- Closes the top of a hollow gantry ram and carries the moving end of a drag chain.
- Datum: the ram's axis. The tube is 120 mm square outside. On its two opposite y faces stand aluminium lugs, 120 mm wide and 15 mm thick, flush with the tube's end; they reach from y = ±60 to ±75.
- The chain's bracket needs four M8 threads on an 80 × 80 mm square.
- Hoses and cables for the gripper go down the tube's middle, in a bundle up to 45 mm thick.
- Load: 50 N from the chain, at up to 2 m/s² plus gravity.
- It rides on a lifted axis, so mass counts.
- 100 a year.

The load is small. The lugs and the chain's bracket set the plan: a 120 × 150 mm rectangle that covers tube and lugs. Milled 6061-T6 keeps it to about 0.6 kg, and anodising protects it.

- Thickness is 15 mm, which gives the M8 threads almost two diameters. They go right through, at ±40 mm.
- Four M6 screws go down into the lugs' top edges at x = ±18, y = ±67.5, the middle of the 15 mm lugs. Their heads sink 7 mm, so the chain's bracket can lie flat; 8 mm stays beneath them.
- A 50 mm hole in the middle passes the 45 mm bundle. The edges of both faces are chamfered 1 mm.

The model, in build123d:

```python
"""Head plate."""

from build123d import *

CLEAR = {4: 4.5, 5: 5.5, 6: 6.6, 8: 9, 10: 11, 12: 13.5}
SINK = {4: 8, 5: 10, 6: 11, 8: 14, 10: 18}
EDGE = 1  # chamfer round the machined plates
RAM_W = 120
HEAD_T = 15
HEAD_LUG_TOPS = (-18, 18)
HEAD_SCREWS = [(x, s * (RAM_W + HEAD_T) / 2) for s in (-1, 1) for x in HEAD_LUG_TOPS]
HEAD_THREADS = [(x, y) for x in (-40, 40) for y in (-40, 40)]  # M8, for the Z chain's moving end
SERVICE_HOLE = 50
UP = (Align.CENTER, Align.CENTER, Align.MIN)


def at(points, z=0, about=(0, 0)):
    return [(about[0] + x, about[1] + y, z) for x, y in points]


def drilled(places, d, depth=None):
    with Locations(*places):
        Hole(d / 2, depth)


def counterbored(places, m, depth=None):
    with Locations(*places):
        CounterBoreHole(CLEAR[m] / 2, SINK[m] / 2, depth or m + 1)


def rims(part):
    """The edges of a plate's two large faces."""
    faces = part.faces().sort_by(Axis.Z)
    return faces[0].edges() + faces[-1].edges()


with BuildPart() as plate:
    Box(RAM_W, RAM_W + 2 * HEAD_T, HEAD_T, align=UP)
    Hole(SERVICE_HOLE / 2)
    chamfer(rims(plate), EDGE)
    counterbored(at(HEAD_SCREWS, HEAD_T), 6)
    drilled(HEAD_THREADS, 8)

result = plate.part
```
